Under each leg of a camera aircraft lies a skid, and this part joins the two at right angles. Heights are from the skid's axis.

The leg is a carbon tube of 25 mm outside diameter, ground to h9 (up to 0.052 mm under). Its square end sits at 15 mm. It has a 2.7 mm cross hole at 29.5 mm, square to the skid. The skid is a 16 mm carbon tube, also h9, with no holes; it runs straight through and must neither slide nor turn. Both walls are 1 mm.

Standing, the leg presses down with 54 N, and on rough ground the skid may be dragged sideways with 60 N. It meets grass, gravel and sun. The part should be light, and skids get broken, so they must be replaceable. 1,000 a year.

Two tubes, two ways of holding them. The leg has a hole, so an M2.5 bolt crosses it at 29.5 mm. The skid has none, so the hub is slit and a second bolt, at 10.8 mm, closes it on the tube. That bolt's hole passes 1.4 mm above the skid.

The shape suits moulding in PA6-GF30. The mould opens along the skid's axis, with slides for the leg's seat and the bolts. Draft would spoil the fits, so the leg's seat is bored to 25.04 mm and the skid's reamed to 16.04 mm. The walls round both are about 2.5 mm.

The leg stands on a floor in a seat 19.5 mm deep. The 1.2 mm slit runs 6 mm up into that seat so that the hub can close. For that reason the leg slides in freely: a press fit would wedge the slit open and split the tee from its end.

Nut pockets hold the lock nuts, so one key changes a skid.

CAD program (FreeCAD, mm):

```python
"""Tee."""

import math
import FreeCAD as App
import Part
from FreeCAD import Vector


def across_x(half):
    """A whole outline from its half at +y."""
    return [*half, *((x, -y) for x, y in reversed(half) if y)]


CLEAR = {1.6: 1.8, 2.5: 2.7, 3: 3.2}
TUBE_D = 25
LEG_TUBE_L = 349
SKID_D = 16
LEG_L = 386
LEG_TUBE_FROM = 22
TEE_L, TEE_D, TEE_HUB_R, TEE_SLIT = 45, 30, 10.5, 1.2
TEE_FLOOR = LEG_L - LEG_TUBE_FROM - LEG_TUBE_L
TEE_PLAY = 0.04  # a tight leg would wedge the slit open and split the tee from its end
LEG_SEAT, SKID_SEAT = TUBE_D + TEE_PLAY, SKID_D + TEE_PLAY  # the leg slides in to the floor and is cross-bolted; the skid slides in and is clamped
TEE_BOLTS = [(29.5, 14.8, 35), (10.8, 12.4, 30)]  # height, half the grip and length of each M2.5 bolt

X, Y, Z = Vector(1, 0, 0), Vector(0, 1, 0), Vector(0, 0, 1)


def outline(points, z=0):
    """A closed polygon in plan, at height z."""
    return Part.makePolygon([Vector(x, y, z) for x, y in [*points, points[0]]])


def lathe(points, axis=Z):
    """A body turned about an axis through the origin, from its radius at each height."""
    pieces = []
    for (r1, h1), (r2, h2) in zip(points, points[1:]):
        if h1 == h2:
            continue
        if r1 == r2:
            pieces.append(Part.makeCylinder(r1, h2 - h1, axis * h1, axis))
        else:
            pieces.append(Part.makeCone(r1, r2, h2 - h1, axis * h1, axis))
    return pieces[0].multiFuse(pieces[1:])


def faceted(*levels):
    """A body through plan outlines, each a height and its half at +y: the slopes between them are its facets and draft."""
    return Part.makeLoft([outline(across_x(half), z) for z, half in levels], True, True)


TEE_TOP, TEE_HUB_L, TEE_SEAT_R, NUT_POCKET_AF = TEE_L - TEE_HUB_R, 23, 2.6, 5.15
TEE_BOSS_D, TEE_BOSS_H = 8.4, 1.8


def leg_room():
    """The leg's seat in the tee, and the hollow under it."""
    r = LEG_SEAT / 2
    leg = lathe([(9, 5), (11.2, TEE_FLOOR), (r, TEE_FLOOR), (r, TEE_TOP - 0.8), (r + 0.8, TEE_TOP)])
    for side in (1, -1):  # two jaws that the lower bolt draws together
        leg = leg.cut(faceted((4, [(side * (TEE_SLIT / 2 - 0.1), 2.9), (side * 12, 2.9)]), (TEE_FLOOR - 0.5, [(side * TEE_SLIT / 2, 2.7), (side * 12, 2.7)])))
    return leg


def skid_room():
    """The skid's bore."""
    r, end = SKID_SEAT / 2, TEE_HUB_L / 2
    return lathe([(r + 0.6, -16), (r + 0.6, -end), (r, 0.6 - end), (r, end - 0.6), (r + 0.6, end), (r + 0.6, 16)], Y)


def hexagon(x, z, flat):
    """A hexagon across the x axis, with corners up and down; flat is the distance from its centre to a flat."""
    r = flat / math.cos(math.radians(30))
    angles = [math.radians(60 * i) for i in range(6)]
    points = [Vector(x, r * math.sin(a), z + r * math.cos(a)) for a in angles]
    return Part.makePolygon(points + points[:1])


def bolt_seat(side, seat, z):
    """A round seat for a bolt's head (side -1), or a hexagon pocket that holds its nut (side 1)."""
    depth = 5
    draft = depth * math.tan(math.radians(1))
    if side > 0:
        flat = NUT_POCKET_AF / 2
        return Part.makeLoft([hexagon(seat, z, flat), hexagon(seat + depth, z, flat + draft)], True, True)
    return Part.makeCone(TEE_SEAT_R, TEE_SEAT_R + draft, depth, Vector(-seat, 0, z), -X)


def slit(side):
    """One end of the slit, with a round top."""
    half, y, top = TEE_SLIT / 2, side * 4, TEE_FLOOR + 6 - TEE_SLIT / 2
    arc = Part.Arc(Vector(half, y, top), Vector(0, y, top + half), Vector(-half, y, top)).toShape()
    sides = Part.makePolygon([Vector(-half, y, top), Vector(-half, y, 0), Vector(half, y, 0), Vector(half, y, top)])
    return Part.Face(Part.Wire([arc, *sides.Edges])).extrude(Vector(0, side * 12, 0))


def make_tee():
    tee = lathe([(9.8, -2), (TEE_D / 2 - 0.2, TEE_FLOOR - 1), (TEE_D / 2, TEE_TOP)])
    tee = tee.fuse(lathe([(TEE_HUB_R - 0.3, -TEE_HUB_L / 2), (TEE_HUB_R, 0), (TEE_HUB_R - 0.3, TEE_HUB_L / 2)], Y))
    for z, seat, _ in TEE_BOLTS:
        end = seat + TEE_BOSS_H
        tee = tee.fuse(Part.makeCylinder(TEE_BOSS_D / 2, 2 * end, Vector(-end, 0, z), X))
        for side in (1, -1):
            tee = tee.cut(bolt_seat(side, seat, z))
    tee = tee.cut(leg_room()).cut(skid_room())
    for side in (1, -1):
        tee = tee.cut(slit(side))  # the slit lets the hub close on the skid
    for z, *_ in TEE_BOLTS:
        tee = tee.cut(Part.makeCylinder(CLEAR[2.5] / 2, 2 * TEE_D, Vector(-TEE_D, 0, z), X))
    return tee.removeSplitter()


result = make_tee()
Part.show(result)
```
